This shaft holds the cable end of a motorized conveyor roller still in a side plate 2 to 6 mm thick, whose hexagonal hole is 11.3 to 11.8 mm across flats; a 2.5 mm washer and a 6 mm M12 x 1.25 nut, tightened to 10 N m, clamp it from outside. Inward from the plate's inner face come a turning cap with a 15.6 mm hole from 1.5 mm, a 15 x 1 mm circlip from 10.5 to 11.5 mm, a 6002 bearing (15 mm bore) from 11.5 to 20.5 mm, and a hub from 21.5 to 43.5 mm with a hexagonal bore, 13 mm across flats and 14.6 over corners; a 5.2 mm cable runs through, with a 9 mm stop ring at the inner end and a 7.25 mm seal whose 8 mm barb lies 9.5 to 11.5 mm outward. The bearing brings 660 N and the hub 2.8 N m, and 50,000 are needed a year.

One bearing cannot hold the shaft square, so the clamp on the plate has to. The load gives 660 N x 16 mm = 10.6 N m. At 10 N m the nut pulls with 10 / (0.2 x 0.012) = 4.2 kN. The 15 mm shoulder, 14.6 mm inside its chamfer, then stays closed to about 13 N m, taking the hole as 12 mm round.

I turn the shaft from C45 and mill both hexagons. The outer one is 11.1 mm across flats and 12 mm over corners, so it fits the tightest hole and still takes the M12 thread. It projects 15.5 mm, enough for a 6 mm plate, washer and nut.

A 17.5 mm collar stops the bearing on one side and the hub on the other. The inner hexagon is 0.1 mm under the hub's bore.

The 7 mm bore passes the cable and squeezes the seal, and an 8 mm groove catches its barb.

The model, in CadQuery:

```python
"""Fixed shaft. Its z runs inward, from 6.5 mm inward of the plate's inner face."""

import math
import cadquery as cq

LEAD = 0.5
EDGE = 0.2
BIG_ID, BIG_W = 15, 9  # ISO 15, 6002
BIG_JOURNAL = BIG_ID + 0.005  # about k6
CLIP_GROOVE_D = 14.3  # DIN 471
CLIP_SLOT = 1.1
CAP_BOSS_L = 5
AXLE_AF, AXLE_CORNERS, AXLE_L = 11.1, 12, 17  # 7/16 inch conveyor hexagon
AXLE_TIP_D, AXLE_TIP_ANGLE = 9, 30  # leads it into the frame
STAND_OFF = 1.5
AXLE_END_X, SHOULDER_X = -CAP_BOSS_L - AXLE_L, -CAP_BOSS_L - STAND_OFF
AXLE_BORE, AXLE_COLLAR_D, AXLE_COLLAR_L = 7, 17.5, 1
AXLE_KEY_AF, AXLE_KEY_CORNERS = 13, 14.6
END_BEARING_X = 5
SLEEVE_L = 6
BARB_D, BARB_L = 8, 2  # on the sleeve, in a groove of the bore
STAR_L = 14
DRUM_L = 8
KEY_PLAY = 0.1
REAR_HUB_X = END_BEARING_X + BIG_W + AXLE_COLLAR_L
MOUNT_X = REAR_HUB_X + DRUM_L
CRIMP_X = MOUNT_X + STAR_L


def rod(d, start, end):
    """A round length of the shaft."""
    return cq.Workplane("XY").workplane(offset=start).circle(d / 2).extrude(end - start)


def hexagon(flats, corners, start, end):
    return (
        cq.Workplane("XY")
        .workplane(offset=start)
        .polygon(6, flats / math.cos(math.radians(30)))
        .extrude(end - start)
        .intersect(rod(corners, start, end))
    )


start, end = AXLE_END_X, CRIMP_X

tip_end_r = AXLE_TIP_D / 2 + (SHOULDER_X - start) * math.tan(math.radians(AXLE_TIP_ANGLE))
tip = (
    cq.Workplane("XZ")
    .polyline([(0, start), (AXLE_TIP_D / 2, start), (tip_end_r, SHOULDER_X), (0, SHOULDER_X)])
    .close()
    .revolve(360, (0, 0, 0), (0, 1, 0))
)
journal = rod(BIG_JOURNAL, SHOULDER_X, REAR_HUB_X).faces("<Z").edges().chamfer(EDGE)
clip_groove = (
    cq.Workplane("XY")
    .workplane(offset=END_BEARING_X - CLIP_SLOT)
    .circle((BIG_ID + 1) / 2)
    .circle(CLIP_GROOVE_D / 2)
    .extrude(CLIP_SLOT)
)

result = (
    hexagon(AXLE_AF, AXLE_CORNERS, start, SHOULDER_X)
    .intersect(tip)
    .union(journal)
    .union(rod(AXLE_COLLAR_D, REAR_HUB_X - AXLE_COLLAR_L, REAR_HUB_X))
    .union(hexagon(AXLE_KEY_AF - KEY_PLAY, AXLE_KEY_CORNERS - KEY_PLAY, REAR_HUB_X, end))
    .cut(clip_groove)
    .cut(rod(AXLE_BORE, start, end))
    .cut(rod(BARB_D, start + SLEEVE_L - BARB_L, start + SLEEVE_L))
    .faces("<Z or >Z")
    .edges(cq.selectors.RadiusNthSelector(0))
    .chamfer(LEAD)
)
```
